The sheet covers on a robot's side housings are only 2 mm thick, and the M6 × 12 screws that hold them need a thread behind them at 30, 445, 880, 1310 and 1720 mm from the front of each 1,750 mm housing. The same part is wanted in two places: behind the cover's sloping eave, where it bridges ribs about 860 mm apart, and inside a 3 mm upturned lip at the foot, where the screw line runs 17 mm above the floor, the lip ends 33 mm above it, and the corner has a 4 mm inside radius. Each robot has two housings, so 80 are needed a year, and the covers come off for service in wet, dirty conditions.

Two millimetres of sheet holds barely two turns of an M6 thread, so the thread goes into a separate flat bar, 6 mm thick: one screw diameter of engagement. At the lip the screw passes 2 + 3 mm of sheet and has 7 mm left, enough to fill it.

The width comes from the tighter place. Between the corner's radius and the screw line there are 13 mm, so a 22 mm strip, 11 mm to each side, lies flat with 2 mm to spare.

The five holes sit on the centre line. The strip can therefore be turned over about its length, and one drawing serves both places on both sides. It can't be turned end for end: the end holes would still line up, but the middle one would miss by 10 mm and its neighbours by 5 mm, so the front end must be marked when the strip is cut. It is laser cut from mild steel, tapped, and welded in place, so no loose nuts can fall into the housing.

CAD program (CadQuery, mm):

```python
"""Cover strip. x runs to the rear, and the housing's front is at x = -460."""

import cadquery as cq

BOX_X = (-460, 1290)
BOX_SCREW_XS = (-430, -15, 420, 850, 1260)
STRIP_W, STRIP_T = 22, 6  # tapped strips behind thin sheet


def make_strip(start, end, holes):
    """A tapped flat along x."""
    return (
        cq.Workplane("XY")
        .box(end - start, STRIP_W, STRIP_T)
        .translate(((start + end) / 2, 0, 0))
        .cut(
            cq.Workplane("XY")
            .pushPoints([(x, 0) for x in holes])
            .circle(6 / 2)
            .extrude(STRIP_T, both=True)
        )
    )


result = make_strip(*BOX_X, BOX_SCREW_XS)
```
